The outer cover of a bench microplate reader wraps top, sides and the edges of the underside. It is slid on from behind as the last piece. Heights are from the bench, depths from the seam behind the front moulding.

- Front moulding: 320 wide, heights 18 to 350, corner radius 26 mm. The cover continues this outline.
- Inside it stand a front frame and a rear panel, each 315.8 x 327.8 mm. The panel's outer face is 357.5 mm behind the seam.
- Base plate: underside at height 19.5, with M4 threads at 124 mm to either side of the middle, 55 and 260 mm behind the seam.
- Four feet, 39 mm across, hang from the base at 94 mm to either side of the middle. The cover must pass them.
- Mass at most 2 kg. It carries no other piece.
- Wiped with 70% ethanol.
- 1,000 a year.

One strip of 1.5 mm aluminium, laser cut and bent at four corners, makes the whole cover without a joint on top or sides. It weighs about 1.5 kg; the same sheet in steel would weigh 4.3 kg, over the limit. Powder coat gives the colour and a surface that can be wiped.

All four bends have the front moulding's outside radius of 26 mm, so one tool setting does them and the outlines meet. The front edge stops 0.3 mm short of the moulding, so the cover cannot jam on it before its screw holes line up. At the rear it runs 2.5 mm past the panel and covers that edge.

The underside is open over 232 mm. That clears the feet by 2.5 mm on each side as the cover slides forward. The lips that remain lie under the base plate, and four 5 mm holes take the M4 screws from below. The holes lie in the flat of the lips, 7.5 mm from the bends.

The part in build123d (millimetres):

```python
"""Hood, the outer cover. z is the height from the bench; y runs to the rear, with the seam at y = -160."""

from build123d import *

Z = Vector(0, 0, 1)
CUT = Mode.SUBTRACT
WIDTH, BOTTOM, TOP, CORNER = 320, 18, 350, 26
SEAM = -160
BACK = 200
SHEET = 1.5
MID = (BOTTOM + TOP) / 2
HOOD_GAP, HOOD_OPEN = 0.3, 116
HOOD_HOLES = [(x, y, BOTTOM) for x in (-124, 124) for y in (-105, 100)]


def span(size, middle=0):
    return middle - size / 2, middle + size / 2


def at(points, way=Z):
    """Places on the points, with their z along way."""
    return [Plane(p, z_dir=way).location for p in points]


def rounded(points, r=0):
    """A polygon; r is one corner radius, or one for each corner."""
    with BuildSketch() as sketch:
        Polygon(*points, align=None)
        for point, radius in zip(points, r if isinstance(r, tuple) else [r] * len(points)):
            if radius:
                fillet(sketch.vertices().sort_by_distance((*point, 0))[0], radius)
    face = sketch.sketch.face()
    return face if face.normal_at().Z > 0 else -face


def oblong(xs, ys, r=0, inset=0):
    (x0, x1), (y0, y1) = (xs[0] + inset, xs[1] - inset), (ys[0] + inset, ys[1] - inset)
    radii = tuple(max(v - inset, 1) if v else 0 for v in (r if isinstance(r, tuple) else [r] * 4))
    return rounded([(x0, y0), (x1, y0), (x1, y1), (x0, y1)], radii)


def prism(face, z0, z1, draft=0, mode=Mode.ADD, on=Plane.XY):
    """Extrudes the face from z0 to z1; with draft it narrows on the way."""
    face = face.moved(on.offset(z0).location)
    extrude(face if z1 > z0 else -face, abs(z1 - z0), taper=draft, mode=mode)


def block(xs, ys, zs, r=0, draft=0, mode=Mode.ADD):
    prism(oblong(xs, ys, r), *zs, draft, mode)


def pegs(d, length, points, way=Z, mode=Mode.ADD):
    with Locations(*at(points, way)):
        Cylinder(d / 2, length, align=(Align.CENTER, Align.CENTER, Align.MIN), mode=mode)


def holes(d, depth, points, way=-Z):
    pegs(d, depth, points, way, CUT)


def case(inset=0):
    return oblong(span(WIDTH), (BOTTOM, TOP), CORNER, inset)


with BuildPart() as part:
    prism(case(), -BACK, -SEAM - HOOD_GAP, on=Plane.XZ)
    prism(case(SHEET), -BACK, -SEAM, mode=CUT, on=Plane.XZ)
    block(span(2 * HOOD_OPEN), (SEAM, BACK), (0, MID), mode=CUT)
    holes(5, SHEET, HOOD_HOLES, Z)

result = part.part
```
